Please design the cooler for a 10 W processor in a flat rack server. Take the processor's centre as datum.

The chip is 23 mm square, with a 0.5 mm thermal pad on top. Above the pad there are 32 mm to the cover. Two 40 mm fans stand side by side behind it, 42 mm apart between centres and symmetrical about the datum; their inlets begin 38 mm back. They draw air from front to rear through a film duct that will be fitted over the cooler.

The circuit board has two 3.2 mm holes for sprung push pins, at 33.5 mm left and 15 mm forward, and at 33.5 mm right and 15 mm back. The pins' heads are 6 mm across. Air may reach the cooler at 55 °C, and the chip must stay below 95 °C. We build 15,000 a year.

Air runs straight from front to rear, so a straight-finned extrusion suits: 6063 aluminium, sawn to 45 mm and drilled.

Twelve fins, 1.4 mm thick at 5 mm pitch, leave 3.6 mm gaps, open enough to extrude and for small fans to draw through. They stand 22 mm above a 3 mm base, which gives 12 x 2 x 22 x 45 = 23,800 mm². At an assumed 20 W/m²K, 10 W warms them by 21 K, to about 76 °C in the hottest air. The pad adds a few kelvin, so the margin is to be tested.

The fins take up 56.4 mm of the 76 mm base. The bare flanges left at the sides hold the two 3.2 mm pin holes, with room for the pins' heads and for the duct's film against the outer fins.

CAD program (CadQuery, mm):

```python
"""Heat sink."""

import cadquery as cq

M3_HOLE = 3.2
CPU_AT = (69.5, 232)
SINK = (76, 45, 25)
SINK_BASE = 3
FIN_T, FIN_PITCH, FINS = 1.4, 5, 12
PUSH_PINS = [(CPU_AT[0] + s * 33.5, CPU_AT[1] + s * 15) for s in (-1, 1)]

sink = (
    cq.Workplane("XY")
    .rect(SINK[0], SINK[1])
    .extrude(SINK_BASE)
    .rarray(FIN_PITCH, 1, FINS, 1)
    .rect(FIN_T, SINK[1])
    .extrude(SINK[2])
    .pushPoints([(x - CPU_AT[0], y - CPU_AT[1]) for x, y in PUSH_PINS])
    .circle(M3_HOLE / 2)
    .cutBlind(SINK_BASE)
)

result = sink
```
